Pressing a record player's start button must push a peg under its gear; this lever joins the two. The datum is its pivot, a 6 mm post from a shoulder at -25.2 to -33.35 mm, with heights from the deck. A screw with a 12 mm flange closes the post's lower end. The button, between -29 and -26 mm, has a 2.8 x 4.2 mm slot at (88.5, 18) and moves 3 mm in +y. The peg hangs to -24.5 mm at (-63.8, 86.1) and must move about 3 mm toward (-0.8, -0.6), reached through a 3.6 mm slot in a floor from -25.5 to -28 mm. Another lever at the same height runs from (-6, 26.5) by (-50, 76) to (-57, 84), up to 6 mm wide and 13 mm at its pivot. Its button arm, 8 mm wide, runs from the same pivot by (41.5, 26.5) to (55.5, 18), and its button turns it up to 2.8 degrees counterclockwise, seen from above. The peg may be blocked halfway until the platter turns; the button must still go fully in, with less than 1 N more. Yearly need: 100,000.

The blocked peg decides the design: the lever itself has to be the spring. A flat ABS moulding, 3 mm thick, can bend that far without a separate spring.

The arms are 88.5 mm across the button's stroke and 107 mm to the tip, so 3 mm at the button gives 3.6 mm at the tip, enough for the peg and a small gap. The long arm is 6 mm wide: 3 x 2,300 x 54 / 107^3 = 0.3 N/mm. If the peg stops halfway, the tip has under 2 mm left to give, about 0.5 N.

A straight arm would run into the other lever near (-50, 76). So it passes outside, to a knee at (-69, 82), and turns back to the tip.

A hub 8 mm high keeps the lever level on its post. A 2.6 mm pin enters the button's slot, and a slim pusher rises through the floor to -21 mm, overlapping the peg by 3.5 mm.

The model, in CadQuery:

```python
"""Start lever."""

from math import atan2, cos, degrees, radians, sin, tan
import cadquery as cq


def polar(r, angle, centre=(0, 0)):
    return cq.Vector(centre) + cq.Vector(r * cos(radians(angle)), r * sin(radians(angle)))


def bearing(v):
    return degrees(atan2(v.y, v.x))


DRAFT = 0.6
PIVOT_D = 6
PLAY = 0.25
SPINDLE = cq.Vector(-20, -21.5)
ARM = cq.Vector(149, 106)
MODULE = 1
PINION_TEETH = 18
CAM_TEETH = 108
CAM_ANGLE = bearing(SPINDLE - ARM)
CAM = polar(-MODULE * (PINION_TEETH + CAM_TEETH) / 2, CAM_ANGLE, SPINDLE)
PUSHER_Z = -21


def by_cam(x, y):
    return CAM + polar(x, CAM_ANGLE) + polar(y, CAM_ANGLE + 90)


BUTTONS = (113.5, 146.5)
BUTTON_Z = (-29, -26)
EYE_Y = -76
LEVER_Z, PUSHER_D = (-33.2, -30.2), 2.6
START_PIVOT, START_TIP, START_KNEE = cq.Vector(58, -94), by_cam(40.2, -2), by_cam(50, -2)


def post(d, z0, z1, spot=(0, 0)):
    """A boss, or a hole whose mouth is at z0."""
    height = abs(z1 - z0)
    return cq.Solid.makeCone(
        d / 2,
        d / 2 - height * tan(radians(DRAFT)),
        height,
        pnt=cq.Vector(spot) + cq.Vector(0, 0, z0),
        dir=cq.Vector(0, 0, 1 if z1 > z0 else -1),
    )


def bar(body, width, *points):
    """Adds to the body a strip with round ends through the points."""
    low, top = LEVER_Z
    points = [cq.Vector(p) for p in points]
    for a, b in zip(points, points[1:]):
        middle = (a + b) * 0.5
        strip = (
            cq.Workplane("XY", origin=(middle.x, middle.y, low))
            .slot2D((b - a).Length + width, width, bearing(b - a))
            .extrude(top - low)
        )
        body = body.union(strip)
    return body


def lever(centre, button_x, *to_tip):
    low, top = LEVER_Z
    eye, points = cq.Vector(button_x, EYE_Y) - centre, [p - centre for p in to_tip]
    body = cq.Workplane("XY", origin=(0, 0, low)).circle(6.5).extrude(top - low)
    body = bar(body, 8, eye, (eye.x - 14, 0), (0, 0))
    body = bar(body, 6, (0, 0), points[0])
    body = bar(body, 4.4, *points)
    return (
        body.union(post(10.6, top, top + 5))
        .cut(post(PIVOT_D + PLAY, top + 5, low))
        .union(post(6, top, BUTTON_Z[0] - 0.1, eye))
        .union(post(2.6, top, BUTTON_Z[1] + 1, eye))
        .union(post(PUSHER_D + 0.15, top, PUSHER_Z, points[-1]))
    )


result = lever(START_PIVOT, BUTTONS[1], START_KNEE, START_TIP)
```
